Each spindle has three of these pins, 9,000 a year, to carry 6.5 A from a cord's plug to a stranded AWG20 lead soldered on at the other end. They are moulded into a 6 mm thick plastic insert, 3 mm off its centre, where a 2.4 mm metal air tube passes. Measured from the insert's inner face, the plug's sockets need a 1.5 mm diameter pin that reaches 12.5 mm, and plugging in and out must not loosen it.

Brass C360 conducts well enough, solders easily and turns fast from rod, which suits 9,000 small pins. Gold over nickel keeps the contact surface clean through many pluggings.

The pin is 1.5 mm where the socket grips it, with a 0.4 mm chamfer to lead it in. Its shank is thicker, 1.8 mm, to make room for a solder cup 1.1 mm wide and 2 mm deep, which takes the AWG20 strands. The cup end stands 2.3 mm out of the insert, so the iron stays off the plastic. Between shank and air tube, 0.9 mm of plastic remains.

A groove 1.5 mm wide lies inside the moulding. The plastic fills it and holds the pin against push and pull. At the groove's 1.3 mm floor the section is 1.33 mm², so 6.5 A is 4.9 A/mm².

The model, in CadQuery:

```python
"""Contact. It stands on its cup end, at z = 0; the insert's inner face is at z = 2.3."""

import cadquery as cq

SHANK_D, SHANK_L, CONTACT_D, CONTACT_L = 1.8, 7.8, 1.5, 14.8
CUP_D = 1.1
CUP_DEPTH = 2
CONTACT_GROOVE = (1.3, 4, 1.5)


def groove(d, z, width):
    return cq.Workplane("XY", origin=(0, 0, z)).circle(SHANK_D).circle(d / 2).extrude(width)


cup = (
    cq.Workplane("XZ")
    .polyline([(0, 0), (CUP_D / 2, 0), (CUP_D / 2, CUP_DEPTH), (0, CUP_DEPTH + 0.2)])
    .close()
    .revolve(360, (0, 0, 0), (0, 1, 0))
)

contact = (
    cq.Workplane("XY")
    .circle(SHANK_D / 2)
    .extrude(SHANK_L)
    .faces(">Z")
    .workplane()
    .circle(CONTACT_D / 2)
    .extrude(CONTACT_L - SHANK_L)
    .faces(">Z")
    .edges()
    .chamfer(0.4)
    .cut(cup)
    .cut(groove(*CONTACT_GROOVE))
)

result = contact
```
